This hatch closes the electronics bay in the back of a small drone and carries its satellite receiver. Datum: middle of the opening's rear edge, on the seat plane; forward and outward are positive.

- Opening at the seat: 153.3 mm long, 112.3 mm wide at the rear, 78.3 mm at the front, corners R15, flaring outward by 1° a side.
- Outer face: flush with the fuselage, which stands 20 to 26 mm above the seat on the middle line.
- Four screws at (±45, 9) and (±28.5, 144.5), each in a bush of 4.6 mm with a 6.6 × 1 mm flange. The flange's underside lies 5 mm above the seat. Each screw bites into a plastic post, whose top is 5.4 mm wide and level with the seat.
- Holds a receiver of 25 × 25 × 8 mm at (0, 115) and an antenna of 3.6 × 32 mm across (0, 54), 15 g together, at 3 g. Radio signals must pass.
- Motor wires below rise 14 mm above the seat at (±21, 28 to 48).
- Outdoors, −15 to 40 °C; 3,000 a year.

The hatch must be light, let radio through and follow a curved skin, so I mould it in bead foam. The mould parts at the flat seat, and the sides lean 1° to leave it. The gap is 0.15 mm at the seat and opens to about 1 mm at the skin, which I accept for a simple two-part mould.

Inside, a room 16 mm deep clears the wires. Its flat ceiling, once sanded, gives the receiver and antenna a face to be glued to with contact adhesive. Where the skin curves down toward the sides, the room follows it and leaves 4.5 mm measured upright, which is a wall of 4 mm where the skin is steepest; the rim on the seat is 4.5 mm wide.

Foam would crush under a screw. I leave a pillar of about 15 mm round each one, with a pocket of about 7.5 mm from outside and a 4.7 mm hole for the bush. The pocket's floor is 5 mm above the seat, so the flange presses on solid foam while the bush itself stands on the plastic post.

CAD program (build123d, mm):

```python
"""Avionics hatch, drawn in the aircraft's frame: x runs across, z forward, and outward is -y. The brief's datum lies at x 0, y -12, z 231."""

import math
from bisect import bisect
from functools import cache
from build123d import *

BACK, BELLY = -1, 1
HALF_SPAN = 550
TIP_X = 534  # where the tip's rounding starts
INCIDENCE = 1
CHORD_Y, CHORD_Z = 6.5, 279  # a point of the chord plane
THICKNESS = {BACK: 0.085, BELLY: 0.035}  # aerofoil, as shares of the chord
TRAILING_T = 2.4
REFLEX = 0.1  # the mean line sags 0.6% of the chord before the trailing edge, which trims the wing nose up
LEADING_EDGE = [(79, 332), (81.5, 320), (86.5, 310.5), (93.5, 306.5), (105, 304.2), (125, 300.3), (TIP_X, 220.5), (541, 218.5), (546, 214.5), (549, 208), (HALF_SPAN, 202)]  # x, z
TRAILING_EDGE = [(0, 65), (14, 66), (28, 70.5), (50, 85), (71, 100), (83, 104.7), (95, 105.5), (HALF_SPAN, 99.5)]  # x, z
TIP_THINNING = [(TIP_X, 1), (541, 0.9), (546, 0.68), (549, 0.38), (HALF_SPAN, 0.12)]  # x, share of the thickness
FUSELAGE = [(60, 74, 5, 16, 1.5), (100, 86, 11, 27, 1.5), (135, 96, 20, 37, 1.5), (170, 102, 29, 42, 1.5), (215, 104, 37, 42, 1.5), (255, 98, 41, 41.5, 1.45), (295, 86, 43, 41.5, 1.25),
            (332, 79, 42.5, 42, 1.1), (352, 75.5, 41.5, 43, 1.05), (392, 67.5, 38, 47, 1), (420, 61, 31.5, 50.5, 1), (439, 56, 25.5, 50.2, 1), (452, 51, 20.5, 49, 1), (464, 44, 15, 44, 1),
            (472, 37, 11, 35, 1), (480, 24, 6, 19, 1), (484, 11, 2.8, 8, 1), (485, 4, 1.2, 3, 1)]
SECTION = {BACK: (2.1, 0.75), BELLY: (3.6, 0.85)}  # fullness of the section, and how steeply it meets the crease
ROOT_FADE = [(0, 0.25), (55, 0.25), (80, 0.65), (105, 1), (HALF_SPAN, 1)]  # x, share of the aerofoil left inside the fuselage
TAIL_ROUND = 32
NOSE_Z = FUSELAGE[-1][0]
BUSH_D = 4.6
BUSH_L = 6
BUSH_FLANGE_T = 1
BUSH_POCKET = 8
FOAM_WALL = 4
HATCH_OUTLINE, HATCH_R = [(39, 384), (56, 231)], 15  # x, z
HATCH_SCREWS = [(sx * x, z) for x, z in ((28.5, 375.5), (45, 240)) for sx in (-1, 1)]
HATCH_SEAT_Y, HATCH_ROOM_Y = -12, -28
HATCH_SCREW_Y = HATCH_SEAT_Y - BUSH_L
FOAM_DRAFT = 1


def tan(degrees):
    return math.tan(math.radians(degrees))


def curve(rows):
    """A smooth curve through the rows that never overshoots them, as a function of their first column."""
    keys = [r[0] for r in rows]
    rates = [[(v - u) / (b[0] - a[0]) for u, v in zip(a[1:], b[1:])] for a, b in zip(rows, rows[1:])]
    slopes = [rates[0], *([2 * p * q / (p + q) if p * q > 0 else 0 for p, q in zip(a, b)] for a, b in zip(rates, rates[1:])), rates[-1]]

    def at(key):
        k = min(max(bisect(keys, key) - 1, 0), len(rows) - 2)
        h = keys[k + 1] - keys[k]
        t = min(max((key - keys[k]) / h, 0), 1)
        out = [(1 + 2 * t) * (1 - t) ** 2 * a + t * (1 - t) ** 2 * h * p + t * t * (3 - 2 * t) * b + t * t * (t - 1) * h * q for a, b, p, q in zip(rows[k][1:], rows[k + 1][1:], slopes[k], slopes[k + 1])]
        return out if len(out) > 1 else out[0]

    return at


def steps(start, end, count):
    return [start + (end - start) * k / count for k in range(count + 1)]


def spline(points):
    return Edge.make_spline([Vector(p) for p in points], parameters=list(range(len(points))))


def closed(*runs):
    """An outline of splines, with a straight line across each gap between them."""
    edges = []
    for run, following in zip(runs, [*runs[1:], runs[0]]):
        if len(run) > 1:
            edges.append(spline(run))
        if (Vector(run[-1]) - Vector(following[0])).length > 1e-6:
            edges.append(Edge.make_line(run[-1], following[0]))
    return Wire(edges)


def at_y(y):
    """Sketch plane of the plan: x and z as drawn, extruding toward the back."""
    return Plane.XZ.offset(-y)


def flipped(shape, plane=Plane.YZ):
    return shape.mirror(plane)


def outline(points, radius=0, grow=0.0):
    anticlockwise = sum(a[0] * b[1] - a[1] * b[0] for a, b in zip(points, [*points[1:], points[0]])) > 0
    with BuildSketch() as sketch:
        Polygon(*(points if anticlockwise else points[::-1]), align=None)
        if radius:
            fillet(sketch.vertices(), radius)
        if grow:
            offset(amount=grow, kind=Kind.INTERSECTION)
    return sketch.sketch


def both_sides(points):
    return [*points, *((-x, z) for x, z in points[::-1])]


def discs(d, places):
    with BuildSketch() as sketch, Locations(*places):
        Circle(d / 2)
    return sketch.sketch


def prism(plane, sketch, amount, draft):
    """The sketch drawn out from the plane, narrowing by the draft."""
    with BuildPart() as drawn:
        extrude(sketch, amount=abs(amount), taper=draft)
    return plane.location * (drawn.part if amount > 0 else flipped(drawn.part, Plane.XY))


def along_y(sketch, y0, y1, draft=0):
    return prism(at_y(y0), sketch, y0 - y1, draft)


fuselage_at, trailing_z, wing_leading_z, root_fade, tip_thinning = map(curve, (FUSELAGE, TRAILING_EDGE, LEADING_EDGE, ROOT_FADE, TIP_THINNING))


def chord_y(z):
    return CHORD_Y + (CHORD_Z - z) * tan(INCIDENCE)


@cache
def leading_z(x):
    """The outline in plan: the fuselage's side, then the wing's leading edge."""
    if x >= LEADING_EDGE[0][0]:
        return wing_leading_z(x)
    low, high = LEADING_EDGE[0][1], NOSE_Z
    for _ in range(45):
        middle = (low + high) / 2
        low, high = (middle, high) if fuselage_at(middle)[0] > x else (low, middle)
    return low


def skin_y(x, z, side):
    """Where the back or the belly lies: the aerofoil and the fuselage's section, blended."""
    x = abs(x)
    front, rear = leading_z(x), trailing_z(x)
    along = min(max((front - z) / (front - rear), 0), 1)
    root = ROOT_FADE[-2][0]
    chord = (leading_z(max(x, root)) - trailing_z(max(x, root))) * root_fade(x)
    wing, reflex = 2.6 * math.sqrt(along) * (1 - along) * THICKNESS[side] * chord * tip_thinning(x), REFLEX * along ** 6 * (1 - along) * chord
    half, back, belly, flare = fuselage_at(z)
    full, steep = SECTION[side]
    tail = math.sqrt(1 - (1 - min(max(z - rear, 0) / TAIL_ROUND, 1)) ** 2)
    body = (back if side == BACK else belly) * max(1 - (x / half) ** full, 0) ** (steep * flare ** 1.5) * tail if along > 1e-6 else 0
    return chord_y(z) + reflex + side * ((wing ** 2.2 + body ** 2.2) ** (1 / 2.2) + TRAILING_T / 2 * along)


def skin_patch(half_width, z0, z1, side, sunk, base_y):
    """A pad from the plane base_y out to the skin, or to a surface that lies sunk below it."""
    return Solid.make_loft([closed([(x, skin_y(x, z, side) - side * sunk, z) for z in steps(z0, z1, 10)], [(x, base_y, z1)], [(x, base_y, z0)]) for x in steps(-half_width, half_width, 14)])


def hatch_outline(grow=0.0):
    return outline(both_sides(HATCH_OUTLINE), HATCH_R, grow)


(_, front), (half, rear) = HATCH_OUTLINE
with BuildPart() as hatch:
    add(skin_patch(half + 3, rear - 4, front + 4, BACK, 0, 5) & along_y(hatch_outline(), HATCH_SEAT_Y, -50, FOAM_DRAFT))
    room = along_y(hatch_outline(-FOAM_WALL - 0.5), HATCH_SEAT_Y, HATCH_ROOM_Y, FOAM_DRAFT).cut(along_y(discs(BUSH_POCKET + 2 * FOAM_WALL, HATCH_SCREWS), -45, 0, FOAM_DRAFT))
    add(room & skin_patch(half - 2, rear, front, BACK, FOAM_WALL + 0.5, 0), mode=Mode.SUBTRACT)
    add(along_y(discs(BUSH_POCKET, HATCH_SCREWS), -45, HATCH_SCREW_Y + BUSH_FLANGE_T, 0.55), mode=Mode.SUBTRACT)
    add(along_y(discs(BUSH_D + 0.1, HATCH_SCREWS), -45, HATCH_SEAT_Y), mode=Mode.SUBTRACT)

result = hatch.part
```
